- Closes the front of a robot's base before two infrared depth cameras. It should look black but pass infrared.
- Datum: floor, centre line, y = 0 at mid-length, front towards −y.
- The base's front is bowed to R900, with its crown at y = −217 at z 25, and leans back 1.2°. Its flat top is at z 187, with a 7 mm edge radius. The window continues these faces; the cover's opening will be cut to suit.
- Cameras span x ±95, with faces reaching y −201 and z 127 to 152.
- For service, their bracket slides out ahead through the opening: 230 mm wide, down to z 123. It carries a 52 mm lidar head that stands up to z 209, at y −115.
- A ledge under the rear edge, x ±131 and y −190 to −144, carries the window.
- A sill glued inside the cover, x ±135 and z 90 to 110, backs the window's lower edge.
- Knocks from shoes and trolleys. 100 a year.

The lidar head stands above the base's top, so an opening in the front face alone would trap it. The window therefore folds over the top edge and runs back to y −160, so that a slot in the cover behind it can let the head out.

It is 294 mm wide at the top and starts at z 100, 23 mm below the bracket. The fold narrows to 266 mm at its rear edge, still wider than the 230 mm bracket. The lower corners have a 28 mm radius.

Infrared-clear black acrylic, 3 mm thick, is vacuum formed and then routed. At 100 a year that suits one bowed, folded skin without an injection tool. The wall leaves 7 mm or more before the cameras. The top edge is 7 mm outside and 4 mm inside, so the wall stays even round the fold. There are no holes in the window: the ledge holds it, the sill backs its lower edge against knocks, and nothing interrupts the view.

The part in build123d (millimetres):

```python
"""Window."""

import math
from build123d import *

def sin(a):
    return math.sin(math.radians(a))


def cos(a):
    return math.cos(math.radians(a))


def tan(a):
    return math.tan(math.radians(a))


WIDTH = 428
WALL = 3  # all formed covers
WAIST_R = 600  # where the sides, which toe in to both ends, meet
BASE_Z0, BASE_Z1 = 25, 187
BASE_PLAN = (202.5, 217, 60, 900, 1.5)  # half width, half length, corner radius, bow of front and rear, toe-in of the sides
BASE_DRAFT, BASE_EDGE_R = 1.2, 7
WINDOW_HALF, WINDOW_Z0, WINDOW_R, WINDOW_LEAN = 147, 100, 28, 2.5
WINDOW_FOLD, WINDOW_BACK, WINDOW_BACK_HALF = -195, -160, 133  # it folds back over the top, and narrows
UP = (0, 0, 1)
AHEAD = (0, -1, 0)


def corner_centre(half_w, half_l, corner, bow, toe):
    """Centre of the front left corner's arc, which touches the side and the bowed front."""
    x0, y0, t = half_w - corner / cos(toe), bow - half_l, tan(toe)
    p, q = (x0 * t - y0) / (1 + t * t), (x0 ** 2 + y0 ** 2 - (bow - corner) ** 2) / (1 + t * t)
    y = -p - math.sqrt(p * p - q)
    return Vector(x0 + y * t, y)


def plan(half_w, half_l, corner, bow, toe, inset=0.0, whole=False):
    """Outline seen from above: the front half, or the whole."""
    centre, r, out = corner_centre(half_w, half_l, corner, bow, toe), corner - inset, Vector(cos(toe), -sin(toe))
    waist = Vector(half_w - WAIST_R / cos(toe), 0) + out * (WAIST_R - inset) if whole else Vector(half_w - inset / cos(toe), 0)
    left = [centre + (centre - Vector(0, bow - half_l)).normalized() * r, centre + out * r, waist]
    points = [Vector(-p.X, p.Y) for p in left[::-1]] + left
    with BuildSketch() as outline:
        with BuildLine():
            for way in (1, -1) if whole else (1,):
                a, b, c, d, e, f = (p * way for p in points)
                Line(a, b)
                RadiusArc(b, c, -r)
                RadiusArc(c, d, inset - bow)
                RadiusArc(d, e, -r)
                Line(e, f)
                if whole:
                    RadiusArc(f, -a, inset - WAIST_R)
                else:
                    Line(f, a)
        make_face()
    return outline.sketch


def base_inset(z):
    return (z - BASE_Z0) * tan(BASE_DRAFT)


def drafted(z0, z1, inset, edge):
    """The base's outline from z0 to z1, drafted, with a round top edge."""
    with BuildPart() as body:
        with BuildSketch(Plane.XY.offset(z0)):
            add(plan(*BASE_PLAN, inset + base_inset(z0), whole=True))
        extrude(amount=z1 - z0, taper=BASE_DRAFT)
        fillet(body.faces().sort_by(Axis.Z)[-1].edges(), edge)
    return body.part


def window_front(grow):
    """The window's outline seen from ahead."""
    half, z0 = WINDOW_HALF + grow, WINDOW_Z0 - grow
    with BuildSketch(Plane.XZ) as outline:
        foot, top = half - (BASE_Z1 - z0) * tan(WINDOW_LEAN), half + 10 * tan(WINDOW_LEAN)
        Polygon((-foot, z0), (foot, z0), (top, BASE_Z1 + 10), (-top, BASE_Z1 + 10), align=None)
        fillet(outline.vertices().group_by(Axis.Y)[0], WINDOW_R + grow)
    return outline.sketch


def window_top(grow):
    """The window's outline seen from above."""
    slope = (WINDOW_HALF - WINDOW_BACK_HALF) / (WINDOW_BACK - WINDOW_FOLD)
    half = lambda y: WINDOW_HALF + grow * math.hypot(1, slope) - (y - WINDOW_FOLD) * slope
    front, back = -BASE_PLAN[1] - 10, WINDOW_BACK + grow
    with BuildSketch() as outline:
        Polygon((-half(front), front), (half(front), front), (half(back), back), (-half(back), back), align=None)
        fillet(outline.vertices().group_by(Axis.Y)[-1], 8 + grow)
    return outline.sketch


def window_room(grow):
    with BuildPart() as room:
        extrude(window_front(grow), WIDTH, dir=AHEAD)
        extrude(window_top(grow), 2 * BASE_Z1, dir=UP, mode=Mode.INTERSECT)
    return room.part


with BuildPart() as window:
    add(drafted(BASE_Z0, BASE_Z1, 0, BASE_EDGE_R))
    add(window_room(0), mode=Mode.INTERSECT)
    add(drafted(BASE_Z0, BASE_Z1 - WALL, WALL, BASE_EDGE_R - WALL), mode=Mode.SUBTRACT)

result = window.part
```
